- Three joints of a robot arm each have a round barrel, 142 mm across, closed by a plastic lid. This piece seals the lid to IP54.
- The barrel's mouth is cut on a plane tilted 21° from square. The lid's rim is parallel to it.
- Posts inside the joint hold the lid, so the gap between the rims is always 2 mm, measured square to the tilted plane.
- Radii from the barrel's axis, seen along it: barrel rim 66.5 to 71 mm; lid rim 68.9 to 71 mm.
- Twelve ribs of the lid pass through the mouth, with their outer faces at 66.1 mm.
- Dealers take the lid off for service and put it back.
- 1,500 a year.

Since posts set the gap, the gasket only has to fill it, without pushing the lid up. Closed-cell EPDM foam does that: 3 mm thick, squeezed by a third to 2 mm.

A round barrel cut at 21° has an oval rim, longer by 1 / cos 21° = 1.071. The ring is therefore an ellipse, with half axes of 75.8 × 70.8 mm outside and 72.3 × 67.5 mm inside. Seen along the barrel it covers radius 67.5 to 70.8 mm. Centred on the lid's rim, it stays 0.2 mm inside the lid's outer edge. But its edges are cut square to the sheet, not along the barrel, so the free face of the 3 mm foam lies 3 × sin 21° = 1.1 mm toward the rim's high side. The lid goes on along the barrel and the foam grips where it lands, so squeezing does not take that back. On the high side the foam stands about 0.9 mm proud of the barrel, and 1.0 mm of its width is still squeezed between the rims. On the low side it clears the ribs by about 0.3 mm.

The lid's rim backs 1.9 mm of that width. The rest makes the strip stiff enough to handle. It is die cut from adhesive-backed sheet and stuck to the lid, so both come off together.

The model, in CadQuery:

```python
"""Cap gasket 142."""

import math
import cadquery as cq

SEAM_SLANT = 21
CAP_FOAM = 3
RADIUS, WALL = 71, 3.5


def gasket_ellipses(radius, wall):
    return [(r / math.cos(math.radians(SEAM_SLANT)), r) for r in (radius - 0.2, radius - wall)]


outer, inner = gasket_ellipses(RADIUS, WALL)
gasket = cq.Workplane("XY").ellipse(*outer).ellipse(*inner).extrude(CAP_FOAM)

result = gasket
```
